At the end of a slim loader arm a belt pulley turns the tool. It needs a cover against fingers, oil mist and metal slivers.

Measure from the pulley's vertical axis and upward from the tool's face. The pulley's flanges are 60 mm in diameter and reach from 60 to 78 mm; the spindle ends at 78.5. Below sits the bearing block, 60 mm wide, 27 to 52.7 mm high, its front 27 mm ahead of the axis.

The arm's own cover, 1.5 mm aluminium 5052 sheet, ends 38 mm behind the axis. Its outside there is 70 mm wide from 63 to 79 mm high, then bevels in to 58 mm wide at 85 mm. Carry that line on. The arm enters press dies, so stay below 100 mm and within 80 mm of the axis. It accelerates at up to 31 m/s², in a stop from full swing. Build rate: 200 a year.

This is a small hood that continues the arm cover's outline and adds little weight at the far end. In 1.5 mm aluminium 5052 it weighs about 50 g, a third of the same hood in steel, and it can be welded to the arm's cover without screws in the die space.

One laser-cut blank makes the roof, two bevels, two skirts and a front flap. The roof lies at 85 mm and the front 35 mm ahead of the axis. The tightest place is the bevel over the pulley's upper flange, with 2.7 mm of air; skirts and flap leave 3.5 mm.

Skirts and flap come down to 45 mm, so they overlap the bearing block by nearly 8 mm and close the view to the belt from the side. The flap fills the hood's section, 70 mm wide with bevelled top corners, and the bevels and skirts run forward to meet it at a seam of 0.3 mm, which needs no weld along its length. A flap only as wide as the roof, with the sides ending 5 mm behind it, would leave a slot nearly 6 mm wide at each corner that lets oil mist and slivers in to the belt. At the top of each seam, where the bends meet, a hole just over 1 mm wide remains; a drop of weld closes it when the hood is welded to the arm's cover. Each skirt's lower rear corner is cut off at an angle.

The model, in CadQuery:

```python
"""Tip cover. The top with its two bevels, a skirt on each, and a flap at the front that fills the section and
meets them at two seams. A drop of weld closes the hole at the top of each seam, where the bends meet. It clears
the pulley's flange by 2.7. The pulley's axis stands at x = -1650 and the tool's face lies at z = 1205; the arm points along -x."""

from math import pi, sqrt, tan
import cadquery as cq

SHEET = 1.5
SEAM = 0.2
ARM_W = 30
ARM_COVER_X, TIP_END, TIP_SKIRT_Z = (-1612, -868), -1685, 1250
ARM_SECTION = [(ARM_W + SHEET, 1240), (ARM_W + SHEET, 1258), (35, 1268), (35, 1284), (29, 1290)]

(w, eave), (ridge, top), x = *ARM_SECTION[-2:], (TIP_END, ARM_COVER_X[0])
bend = 2 * SHEET  # outer radius, with an inner radius of SHEET
gap = SHEET + SEAM  # from the outer corner to the edge of the sheet at a seam
k = tan(pi / 8)  # the bevels stand at 45 degrees


def prism(half, start, length):
    """The symmetric section with its +y half through the points in y and z, drawn out along x."""
    points = half + [(-y, z) for y, z in reversed(half)]
    return cq.Workplane("YZ", origin=(start, 0, 0)).polyline(points).close().extrude(length)


def section(inset, r):
    """The top, bevels and skirts as a full block, inset from the outer faces, with its bends rounded by r."""
    half = [(w - inset, TIP_SKIRT_Z), (w - inset, eave - inset * k), (ridge - inset * k, top - inset)]
    return prism(half, x[0] + gap, x[1] - x[0] - gap).edges("|X and (not <Z)").fillet(r)


cover = section(0, bend).cut(section(SHEET, SHEET))

# The top and its side bends end where the front bend begins
notch = top - ridge - sqrt(2) * bend * k
cover = cover.cut(
    cq.Workplane("YZ", origin=(x[0], 0, 0))
    .polyline([(0, notch), (w, notch + w), (-w, notch + w)])
    .close()
    .extrude(bend)
)

# Sloped rear corners of the skirts
cover = cover.cut(
    cq.Workplane("XZ")
    .polyline([(x[1], TIP_SKIRT_Z + 12), (x[1] - 10, TIP_SKIRT_Z), (x[1], TIP_SKIRT_Z)])
    .close()
    .extrude(2 * w, both=True)
)

flap = prism(
    [(w - gap, TIP_SKIRT_Z), (w - gap, eave - gap * k), (ridge + bend - sqrt(2) * gap, top - bend)],
    x[0],
    SHEET,
)

# Bend between the top and the flap
cx, cz = x[0] + bend, top - bend
front_bend = (
    cq.Workplane("XZ")
    .moveTo(cx - bend, cz)
    .threePointArc((cx - bend / sqrt(2), cz + bend / sqrt(2)), (cx, cz + bend))
    .lineTo(cx, cz + SHEET)
    .threePointArc((cx - SHEET / sqrt(2), cz + SHEET / sqrt(2)), (cx - SHEET, cz))
    .close()
    .extrude(ridge - bend * k, both=True)
)

result = cover.union(front_bend).union(flap)
```
